Under each front arm of a folding quadcopter, one piece has to close the wire channel and also stand the craft on the ground. Take the arm's pivot axis and its lower edge as datum: the channel is 7.8 mm wide, opens into a round motor pod 19.2 mm across at 95 mm, and rises 4.3 mm toward the pivot between 14 and 8.5 mm. Three bosses of the arm end 2.7 mm above its lower edge, at 21 mm on the middle line and at 96.6 mm, 6 mm to each side. Each takes a 1.7 mm self-tapping screw, with a head 3.2 mm across and 1.4 mm high. At the pod's outer end, from 102.5 mm on, a rib of the arm on the middle line ends 1.1 mm above the edge, for the piece to bear on. A light lens of 15 x 4.8 mm must show through at 58 mm. The floor is 33 mm below the edge, and a hard landing pushes up on the foot with 8 N. Grass and paving are the usual ground, and 200,000 pieces are needed a year.

Making lid and leg in one moulding saves a joint just where the landing load enters. ABS is tough enough, and 8 N straight up the leg's hollow section gives less than 1 MPa.

The lid is a 1.1 mm plate, 7.5 mm wide, so it drops into the channel with 0.15 mm a side. It widens to a disc in the motor pod and slopes up toward the pivot to follow the arm. Three wells sink the screw heads 1.6 mm, and their raised floors meet the arm's bosses at 2.7 mm.

The leg tapers from 9.2 x 8 mm to 5.6 x 5.4 mm over its 33 mm. It is hollow from above with walls of 1.1 to 1.3 mm, which avoids a thick, sinking section and lets the core draw straight out. An opening of 15.2 x 5 mm takes the lens.

CAD program (CadQuery, mm):

```python
"""Front arm cover."""

import cadquery as cq

WALL = 1.1
CLEAR = 1.9
WELL = 3.7  # room for the screws' heads
SIDES = (1, -1)
ARM_LENGTH, ARM_HALF = 95, 5
FRONT_PIVOT = (24, -6, 33)
HEEL = (8.5, 14)  # where the arm's lower edge climbs toward the pivot
EYE_LOW = 4.3
POD_R = 10.7
COVER_T, COVER_GAP = 1.1, 0.15
ROOT_SCREW, COVER_SEAT = 21, 1.6
POD_SCREWS = [(ARM_LENGTH + 1.6, s * 6) for s in SIDES]
COVER_SCREWS = [(ROOT_SCREW, 0), *POD_SCREWS]
LEG_TOP, LEG_FOOT = (3.5, 9.2, 8, 2.4), (5, 5.6, 5.4, 2.4)  # from the motor's axis, length, width, corner
WINDOW_X = 58
WINDOW_LENS = (15, 4.8)  # it shines down through the arm's cover


def leg_section(sizes, z, inset=0):
    x, length, width, r = sizes
    section = cq.Sketch().rect(length - 2 * inset, width - 2 * inset).vertices().fillet(r - inset)
    return section.moved(cq.Location((ARM_LENGTH + x, 0, z)))


leg = FRONT_PIVOT[2]
top = LEG_TOP
foot = LEG_FOOT

half = ARM_HALF - WALL - COVER_GAP
side = [(HEEL[1], 0), (ARM_LENGTH - 5, 0), (ARM_LENGTH - 5, COVER_T), (HEEL[1] + 0.5, COVER_T), (HEEL[0] + 2.1, EYE_LOW - 0.1),
    (HEEL[0] + 1.3, EYE_LOW - 0.1), (HEEL[0] + 1.3, EYE_LOW - 1)]
cover = cq.Workplane("XZ").polyline(side).close().extrude(half, both=True)

pod = cq.Workplane("XY", origin=(ARM_LENGTH, 0, 0)).circle(POD_R - WALL - COVER_GAP).extrude(COVER_T, taper=4)
bosses = (
    cq.Workplane("XY", origin=(0, 0, COVER_T))
    .pushPoints(COVER_SCREWS)
    .circle(WELL / 2 + WALL)
    .extrude(COVER_SEAT + WALL - COVER_T)
)
cover = cover.union(pod).union(bosses)

wells = cq.Workplane("XY").pushPoints(COVER_SCREWS).circle(WELL / 2).extrude(COVER_SEAT)
screws = cq.Workplane("XY").pushPoints(COVER_SCREWS).circle(CLEAR / 2).extrude(4)
window = (
    cq.Workplane("XY", origin=(WINDOW_X, 0, 0))
    .rect(WINDOW_LENS[0] + 0.2, WINDOW_LENS[1] + 0.2)
    .extrude(COVER_T)
    .edges("|Z")
    .fillet(1.5 + 0.1)
)
cover = cover.cut(wells).cut(screws).cut(window)

leg_body = cq.Workplane("XY").placeSketch(leg_section(top, 0), leg_section(foot, -leg)).loft(ruled=True)
leg_bore = (
    cq.Workplane("XY")
    .placeSketch(leg_section(top, COVER_T, WALL + 0.1), leg_section(foot, 1.3 - leg, WALL))
    .loft(ruled=True)
)
cover = cover.union(leg_body).faces("<Z").edges().chamfer(0.5).cut(leg_bore)

result = cover
```
